Two equal contacts meet face to face in a vacuum switch bottle and are pulled 6 mm apart to break load current. Datum: the back face.

- Behind it stands a copper stem, 20 mm across, with a central peg 11.9 mm in diameter and 1.5 mm long. The joint is brazed, and the stem's shoulder must set the height.
- The contact must pass through a 33 mm hole during assembly. A shield of 40.8 mm bore then surrounds it; keep at least 5 mm of vacuum between them.
- Current: 630 A, switching up to 3.15 kA. Closed, a 50 kA peak must not push the pair apart against 660 N.
- Each contact may lose 1.5 mm to wear.
- Light welds are broken with 2000 N.
- 75 kV impulse across the open pair.
- Quantity: 60,000 a year.

With one touching spot, 50 kA would repel with about 830 N and lift the contact. The face therefore has a hollow middle, 14 mm across. After rounding, a ring from 16 to 26 mm remains, which should touch at three spots or more and cut the force to about 280 N.

The hollow is 1.5 mm deep, equal to the wear allowed, so the ring lasts as long as the contact does. At 3.15 kA the arc stays diffuse and needs no slots.

The disc is 30 mm across, which passes the 33 mm hole and leaves 5.4 mm to the shield. Its thickness is 5 mm: a 1.6 mm socket, the 1.5 mm hollow and 1.9 mm of metal between them. The socket is 0.1 mm deeper than the peg, so the stem's shoulder sets the height.

Copper carries the current and chromium resists welding. The powder is pressed, sintered and turned. A 2 mm radius at the face eases the field.

CAD program (build123d, mm):

```python
"""Contact."""

from build123d import *

PEG_D = 12
LEAD = 0.3
CONTACT_D, CONTACT_H, FACE_R, BACK_R, SOCKET_H = 30, 5, 2, 1, 1.6
HOLLOW_D, HOLLOW_H = 14, 1.5  # the faces meet on a ring, at several spots, so that a fault's peak does not lift them
ON_FLOOR = (Align.CENTER, Align.CENTER, Align.MIN)

with BuildPart() as contact:
    Cylinder(CONTACT_D / 2, CONTACT_H, align=ON_FLOOR)
    fillet(contact.edges().sort_by(Axis.Z)[-1], FACE_R)
    fillet(contact.edges().sort_by(Axis.Z)[0], BACK_R)
    Cylinder(PEG_D / 2, SOCKET_H, align=ON_FLOOR, mode=Mode.SUBTRACT)
    chamfer(contact.faces().sort_by(Axis.Z)[0].inner_wires()[0].edges(), LEAD)
    with Locations((0, 0, CONTACT_H)):
        Hole(HOLLOW_D / 2, HOLLOW_H)
    fillet(contact.faces().sort_by(Axis.Z)[-1].inner_wires()[0].edges(), BACK_R)

result = contact.part
```
